Each end of the machine's hollow arm needs a closing plate that also holds a cover strip and, at one end, takes the belt's tension.

Take the arm's back face and mid-height as datum. The arm's end is 112 mm high and 54 deep. Its top and bottom walls are 10 mm thick over the first 33 mm of depth. Between them lies a void from 8 to 25 mm deep and 92 mm high. An M5 tension screw runs along the arm, 16.5 mm from the back at mid-height, and pulls on the plate with up to 1 kN. Its head must not stand out. The cover strip is 100 mm wide. Its inner face lies 74 mm from the back, and its M4 holes are 30 mm above and below the middle, 5 mm beyond the arm's end. We want one plate for both ends, 120 a year.

The outline follows the arm's end, 112 x 54 mm, then narrows to 100 mm and rises to 74 mm to carry the strip. It is milled from 6061-T6, 10 mm thick. That puts the strip's M4 threads, 5 mm beyond the arm, in the middle of the edge. They are 10 mm deep.

Four M4 screws go into the arm's thick top and bottom walls, 51 mm from the middle and 8 and 26 mm from the back. Their heads are sunk 4.5 mm.

The tension screw's head is sunk 5 mm, which leaves 5 mm of metal over a void 17 mm wide. Counting a 20 mm strip less the 5.5 mm hole, 1,000 x 17 / 4 / (14.5 x 5² / 6) = 70 MPa, low for this alloy. The pull presses the plate onto the arm, so the four screws don't carry it. The hole is there at both ends, which keeps one part number.

The model, in OpenSCAD:

```openscad
/* Y end plate. */

$fn = 96;
eps = 0.01;

PITCH = 0.7;  // M4
CLEAR_M4 = 4.5;
CLEAR_M5 = 5.5;
COUNTERBORE_M4 = 8.2;
COUNTERBORE_M5 = 9.5;
END_T = 10;
ARM_HALF = 56;
Y_LIP = 54;
Y_BACK = 8;
Y_COVER_X = 74;
Y_COVER_HALF = 50;
Y_COVER_SCREW = 30;
Y_END_SCREWS = [for (x = [8, 26], z = [-51, 51]) [x, z]];
Y_VOID = [Y_BACK, 25];

BACK_R = 5;
LIP_R = 5.5;
COVER_R = 3;

// A blind thread along -x from the origin, with the tap drill running on under it.
module tapped(size, pitch, depth) {
    rotate([0, -90, 0]) {
        translate([0, 0, -eps])
            cylinder(d = size, h = depth + eps);
        translate([0, 0, -eps])
            cylinder(d = size - pitch, h = depth + 2.5 * pitch + eps);
    }
}

// A through hole along y, with its counterbore in the face at END_T.
module counterbored(clear, head, depth) {
    rotate([-90, 0, 0]) {
        translate([0, 0, -eps])
            cylinder(d = clear, h = END_T + 2 * eps);
        translate([0, 0, END_T - depth])
            cylinder(d = head, h = depth + eps);
    }
}

module outline() {
    // arms, rounded at the back and square at the lip
    hull() {
        for (v = [-1, 1])
            translate([BACK_R, v * (ARM_HALF - BACK_R)])
                circle(r = BACK_R);
        translate([Y_LIP - 1, -ARM_HALF])
            square([1, 2 * ARM_HALF]);
    }

    // tongue that carries the cover
    hull() {
        translate([Y_BACK, -Y_COVER_HALF])
            square([1, 2 * Y_COVER_HALF]);
        for (v = [-1, 1])
            translate([Y_COVER_X - COVER_R, v * (Y_COVER_HALF - COVER_R)])
                circle(r = COVER_R);
    }

    // inner fillets between lip and tongue
    for (side = [0, 1])
        mirror([0, side])
            difference() {
                translate([Y_LIP - eps, Y_COVER_HALF - eps])
                    square(LIP_R + eps);
                translate([Y_LIP + LIP_R, Y_COVER_HALF + LIP_R])
                    circle(r = LIP_R);
            }
}

difference() {
    translate([0, END_T, 0])
        rotate([90, 0, 0])
            linear_extrude(height = END_T)
                outline();

    for (p = Y_END_SCREWS)
        translate([p[0], 0, p[1]])
            counterbored(CLEAR_M4, COUNTERBORE_M4, 4.5);

    // belt tension screw
    translate([(Y_VOID[0] + Y_VOID[1]) / 2, 0, 0])
        counterbored(CLEAR_M5, COUNTERBORE_M5, 5);

    for (z = [-Y_COVER_SCREW, Y_COVER_SCREW])
        translate([Y_COVER_X, END_T / 2, z])
            tapped(4, PITCH, 10);
}
```
